Needed: the plate that closes the far end of a linear slide and supports its screw. Datum: the frame's end face, y outward; z from the underside.
- Bearing 26 x 8 at z 53, from y 1 to 9, free to slide 0.3; its circlip, 16.2 across, reaches y 10 and the shaft y 12.
- Frame: M8 threads at (±69, 8.5) and (±51, 27), 4 mm dowels at (±57.5, 6).
- Two 20 mm bumpers with M6 x 10 studs at (±38, 75); a pair strikes with 8 kN.
- The cover ends at y 11.5, its roof's underside at z 92; two M4 screws at x ±30, y 6. It has 8 mm bosses below, at (±57, 86.5). Its end must be closed.
- A grease gun passes at (0, 81); M3 sensor nuts enter the frame at (±81.25, 38).
- Outline as the frame and cover: 170 wide, 95 high.
- 1,000 a year.

The shaft decides the thickness: it reaches y 12, so its recess goes 13 deep and leaves 2 of metal in a plate of 15. The bumpers' 8 kN acts 48 above the upper screws: 384 N m on a section 15 thick and 142 wide between counterbores, so about 72 MPa. 6061-T6 carries that easily, and the plate is milled from it.

Outline, rebate, bearing seat and dowel holes come from one set-up, so the bearing lies on the screw's axis without adjustment. The seat is 10 deep, which leaves the ring 1 mm to slide; a 20 mm recess behind it gives the circlip room.

The cover rests in a rebate 12 deep, and the remaining 3 mm lip closes its end. Notches 10 wide clear the cover's bosses. Each bumper's steel plate sits in a spot face 2 deep, with its M6 thread through the rest.

A 16 mm hole admits the grease gun, and two slots of 4 x 8 let the sensor nuts in with the plate fitted.

The part in FreeCAD (millimetres):

```python
"""End plate."""

import math
import FreeCAD as App
import Part
from FreeCAD import Vector

WIDTH = 170
HEIGHT = 95
PLATE = 15
SIDE_X = WIDTH / 2
FOOT_X, FOOT_Z = 81, 11
KNEE_Z = 56
SHOULDER_X, SHOULDER_Z, SHOULDER_R = 70, 90, 3
CROWN_X = 42
AXIS_Z = 53
LEAD_IN = 0.5  # chamfer at the mouth of bores and on shaft ends
EDGE = 0.3  # broken edges, and the mouths of dowel holes
PLATE_RELIEF = 0.5  # the plates end above the underside, so that the module stands on its base alone
PITCH = {3: 0.5, 4: 0.7, 5: 0.8, 6: 1, 8: 1.25, 12: 1}
CLEAR = {4: 4.5, 5: 5.5, 6: 6.6, 8: 9}
SINK = {4: 8, 5: 10, 6: 11, 8: 14}
DOWEL_SLIP = 4.03
DOWEL_DRILL, DOWEL_RUN_OUT = 3.8, 1
DOWEL_ROOM = 6
SENSOR_Z = 38
SENSOR_LIP = 2.3
SENSOR_DEPTH = 5.2
DATUM_X = 57.5
PORTS = [(69, 8.5), (51, 27)]  # screw ports for the plates
PORT_M = 8
PORT_SINK = 8.5  # depth of the plates' counterbores
PLATE_DOWEL = (DATUM_X, 6)  # two dowels put the floating bearing on the screw's axis
REBATE = 12
COVER_WALL, EAVE_WALL, SKIRT_WALL = 3, 2, 2.5
LAND_X = 46.5
EAVE_X, EAVE_Z = 69, 89.5
SKIRT_X, SKIRT_Z = 71.5, 77
ROOF_Z = HEIGHT - COVER_WALL
PIN_AT = (57, 86.5)  # the cover's ports, in the bosses under its roof
COVER_SCREW_X, COVER_M, COVER_THREAD = 30, 4, 9
LEDGE_Z, LEDGE_R = 74, 4.5
COVER_GAP = 0.5  # between the plate and the cover's slopes
NOTCH = 10  # room for the cover's ports
FLOAT_DEPTH, CLIP_ROOM, CLIP_DEPTH = 10, 20, 13
SENSOR_GATE, SENSOR_GATE_HEIGHT = 4, 8  # a window in line with each sensor slot, through which its nuts go in
GREASE_HOLE = 16  # a grease gun reaches the nut through it, with the carriage at this end and cover and payload on
FLANGE_FLATS = 40
FLOAT_OD = 26
BUMPER_PLATE = 2
BUMPER_M = 6
BUMPER_SEAT = 20.5  # spot face, as deep as the steel plate
BUMPER_AT = (38, 75)
ELBOW = 9
ELBOW_HEIGHT = 12.5
ORIGIN = Vector(0, 0, 0)
DOWN = Vector(0, 0, -1)


def pair(*points):
    """Each point and its mirror image across the middle."""
    return [(side * p[0], *p[1:]) for p in points for side in (-1, 1)]


def both_halves(half):
    """A whole outline from its +x half."""
    return [*half, *[(-x, z) for x, z in reversed(half)]]


def front(y, points):
    """Places (x, z) on a face that looks toward the motor."""
    return [App.Placement(Vector(x, y, z), App.Rotation(Vector(1, 0, 0), 90)) for x, z in points]


def back(y, points):
    """Places (x, z) on a face that looks away from the motor."""
    return [App.Placement(Vector(x, y, z), App.Rotation(Vector(1, 0, 0), -90)) for x, z in points]


def top(z, points):
    return [App.Placement(Vector(x, y, z), App.Rotation()) for x, y in points]


def tap_drill(m):
    return round(m - PITCH[m] + 0.01, 1)


def drill_depth(m, thread):
    """A blind hole is drilled three pitches deeper than its thread."""
    return round(thread + 3 * PITCH[m], 1)


def tapped(m, thread, blind=True, lead_in=EDGE):
    """The room of a tapped hole below z = 0: thread, countersink and the tap drill's run-out."""
    room = plain(m, thread, lead_in)
    if blind:
        room = room.fuse(Part.makeCylinder(tap_drill(m) / 2, drill_depth(m, thread), ORIGIN, DOWN))
    return room.removeSplitter()


def plain(d, depth, lead_in=0):
    """The room of a plain hole below z = 0, with a chamfered mouth."""
    room = Part.makeCylinder(d / 2, depth, ORIGIN, DOWN)
    if lead_in:
        room = room.fuse(Part.makeCone(d / 2 + lead_in, d / 2, lead_in, ORIGIN, DOWN))
    return room.removeSplitter()


def dowel_hole(d, depth):
    """The room of a blind reamed hole below z = 0, with its drill's run-out."""
    drill = Part.makeCylinder(DOWEL_DRILL / 2, depth + DOWEL_RUN_OUT, ORIGIN, DOWN)
    return plain(d, depth, EDGE).fuse(drill).removeSplitter()


def counterbored(m, sink, through):
    """The room of a sunk socket screw below z = 0."""
    shank = Part.makeCylinder(CLEAR[m] / 2, through, ORIGIN, DOWN)
    return plain(SINK[m], sink, EDGE).fuse(shank).removeSplitter()


def corners(solid, x, z):
    """The solid's edges along y at this point and at its mirror image."""
    return [e for e in solid.Edges if math.hypot(abs(e.CenterOfMass.x) - x, e.CenterOfMass.z - z) < 0.01]


def prism(points, y, depth):
    """An outline of points (x, z), extruded from y along +y."""
    outline = [Vector(x, y, z) for x, z in points]
    return Part.Face(Part.makePolygon([*outline, outline[0]])).extrude(Vector(0, depth, 0))


def cut_at(solid, room, places):
    """The solid without the room at each of the places."""
    for place in places:
        solid = solid.cut(room.transformed(place.toMatrix()))
    return solid


PORT_PLACES = pair(*PORTS)
GATE_PLACES = pair((SIDE_X - (SENSOR_LIP + SENSOR_DEPTH) / 2, SENSOR_Z))
GREASE_Z = AXIS_Z + FLANGE_FLATS / 2 + ELBOW_HEIGHT - ELBOW / 2


def cover_inside(gap=0):
    """The +x half of the cover's inside, from the skirt's foot to the roof."""
    return [(SKIRT_X - SKIRT_WALL - gap, SKIRT_Z), (EAVE_X - EAVE_WALL - gap, EAVE_Z - EAVE_WALL - gap), (LAND_X - 5 * gap, ROOF_Z)]


def plate_outline():
    return both_halves([(FOOT_X, PLATE_RELIEF), (SIDE_X, FOOT_Z), (SIDE_X, KNEE_Z), (SHOULDER_X, SHOULDER_Z), (CROWN_X, HEIGHT)])


def rebate_outline():
    """The end plate where the cover lies on it: the body's outline up to a ledge, and above that the cover's inside."""
    ledge_x = SIDE_X - (SIDE_X - SHOULDER_X) * (LEDGE_Z - KNEE_Z) / (SHOULDER_Z - KNEE_Z)
    foot, bend, roof = cover_inside(COVER_GAP)
    return both_halves([(FOOT_X, PLATE_RELIEF), (SIDE_X, FOOT_Z), (SIDE_X, KNEE_Z), (ledge_x, LEDGE_Z), (foot[0], LEDGE_Z), bend, roof])


def notch(x, z):
    """The room of a cover port: round below, open at the top."""
    r = NOTCH / 2
    left, right = Vector(x - r, 0, z), Vector(x + r, 0, z)
    up = Vector(0, 0, NOTCH)
    arc = Part.Arc(left, Vector(x, 0, z - r), right).toShape()
    sides = Part.makePolygon([right, right + up, left + up, left])
    return Part.Face(Part.Wire([arc, *sides.Edges])).extrude(Vector(0, REBATE, 0))


def gate(x, z):
    """An upright slot through the plate."""
    r = SENSOR_GATE / 2
    h = SENSOR_GATE_HEIGHT / 2 - r
    a, b = Vector(x + r, 0, z + h), Vector(x - r, 0, z + h)
    c, d = Vector(x - r, 0, z - h), Vector(x + r, 0, z - h)
    outline = Part.Wire([
        Part.Arc(a, Vector(x, 0, z + h + r), b).toShape(),
        Part.LineSegment(b, c).toShape(),
        Part.Arc(c, Vector(x, 0, z - h - r), d).toShape(),
        Part.LineSegment(d, a).toShape(),
    ])
    return Part.Face(outline).extrude(Vector(0, PLATE, 0))


plate = prism(rebate_outline(), 0, REBATE)
plate = plate.makeFillet(LEDGE_R, corners(plate, cover_inside(COVER_GAP)[0][0], LEDGE_Z))
for x, z in pair(PIN_AT):
    plate = plate.cut(notch(x, z))

lip = prism(plate_outline(), REBATE, PLATE - REBATE)  # lip that closes the cover's end
lip = lip.makeFillet(SHOULDER_R, corners(lip, SHOULDER_X, SHOULDER_Z))
plate = plate.fuse(lip).removeSplitter()
plate = plate.makeChamfer(EDGE, [e for e in plate.Edges if abs(e.CenterOfMass.y - PLATE) < 0.001])

# H7 seat in which the floating bearing slides
plate = cut_at(plate, plain(FLOAT_OD, FLOAT_DEPTH, LEAD_IN), front(0, [(0, AXIS_Z)]))
plate = cut_at(plate, plain(CLIP_ROOM, CLIP_DEPTH), front(0, [(0, AXIS_Z)]))
plate = cut_at(plate, dowel_hole(DOWEL_SLIP, DOWEL_ROOM), front(0, pair(PLATE_DOWEL)))
plate = cut_at(plate, plain(BUMPER_SEAT, BUMPER_PLATE), front(0, pair(BUMPER_AT)))
plate = cut_at(plate, tapped(BUMPER_M, PLATE - BUMPER_PLATE, blind=False), front(BUMPER_PLATE, pair(BUMPER_AT)))
for x, z in GATE_PLACES:
    plate = plate.cut(gate(x, z))
plate = cut_at(plate, plain(GREASE_HOLE, PLATE, LEAD_IN), back(PLATE, [(0, GREASE_Z)]))
# for the M8 screws into the frame
plate = cut_at(plate, counterbored(PORT_M, PORT_SINK, PLATE), back(PLATE, PORT_PLACES))
plate = cut_at(plate, tapped(COVER_M, COVER_THREAD), top(ROOF_Z, pair((COVER_SCREW_X, REBATE / 2))))

result = plate.removeSplitter()
Part.show(result)
```
